If a gantry's lifting ram falls, a lock grips a rod beside it, and the rod's steel collar is thrust upward against this part with up to 15 kN. The collar lies on the ram's flat head plate: 44 mm in diameter and 20 high, with two flats 36 mm apart on its upper 10 mm. It must stay captive and must not unscrew from the rod, yet it needs 1.5 mm of freedom to every side and 0.5 mm upward, since lock and ram never line up exactly. The head plate has four M8 threads, 24 mm from the rod's axis in both directions. The part moves with the ram, and twelve are made a year.

I make it a cap: a 70 x 70 x 35 mm block of 6061-T6 with a pocket from below, screwed down over the collar.

The pocket is 20.5 mm deep, which gives the upward play. Its first 11 mm are round, 49 mm across, for the collar's full diameter. Above that it narrows to 39.5 mm between two flat sides, which leaves 1.75 mm beside each of the collar's flats and stops it from turning. Its round sides are 48 mm across. The corners have a radius of 6.5 mm, so a 12 mm cutter can follow them. They are why the upper pocket is wider than the play alone asks: at 39 and 47 mm, they would stop the corners of the collar's flats after 1.2 mm, 0.3 mm short of the freedom it needs. At 39.5 and 48 mm, the corners have 1.6 mm.

The roof is 14.5 mm thick. With 15 kN spread over it, it bends to about 28 MPa, little for this alloy. The thrust tries to lift the block, so each of the four screws holds 3.75 kN. They run through the full height, with about 5 mm of wall between hole and pocket. Pocket and holes are cut in one holding, so they stay in line.

The model, in CadQuery:

```python
"""Rod holder. Keeps the rod's collar captive on the ram's head, and from turning."""

import cadquery as cq

ROD_HOLDER = (70, 70, 35)
HOLDER_BOLT = 24
COLLAR = (44, 20)
COLLAR_PLAY = (1.5, 0.5)
COLLAR_FLATS = (36, 10)
CLEAR = {5: 5.5, 6: 6.6, 8: 9, 10: 11, 12: 13.5, 16: 17.5, 20: 22}

CORNER_ROOM = (1, 0.5)  # added across the round and the flat sides, so that the rounded corners leave the collar its play
HOLDER_POCKET = (COLLAR[0] + 2 * COLLAR_PLAY[0] + CORNER_ROOM[0], COLLAR[1] + COLLAR_PLAY[1])
HOLDER_MOUTH, HOLDER_CORNER = (HOLDER_POCKET[0] + 1, COLLAR[1] - COLLAR_FLATS[1] + 1), 6.5  # above its round mouth the pocket follows the collar's flats


def holder_pocket():
    flats = cq.Workplane("XY").box(
        ROD_HOLDER[0],
        COLLAR_FLATS[0] + 2 * COLLAR_PLAY[0] + CORNER_ROOM[1],
        HOLDER_POCKET[1],
        centered=(True, True, False),
    )
    return (
        cq.Workplane("XY")
        .circle(HOLDER_POCKET[0] / 2)
        .extrude(HOLDER_POCKET[1])
        .intersect(flats)
        .edges("|Z")
        .filter(lambda corner: abs(corner.Center().y) > 1)
        .fillet(HOLDER_CORNER)
    )


mouth = cq.Workplane("XY").circle(HOLDER_MOUTH[0] / 2).extrude(HOLDER_MOUTH[1])
bolt_holes = (
    cq.Workplane("XY")
    .rarray(2 * HOLDER_BOLT, 2 * HOLDER_BOLT, 2, 2)
    .circle(CLEAR[8] / 2)
    .extrude(ROD_HOLDER[2])
)

result = (
    cq.Workplane("XY")
    .box(*ROD_HOLDER, centered=(True, True, False))
    .cut(mouth)
    .cut(holder_pocket())
    .cut(bolt_holes)
)
```
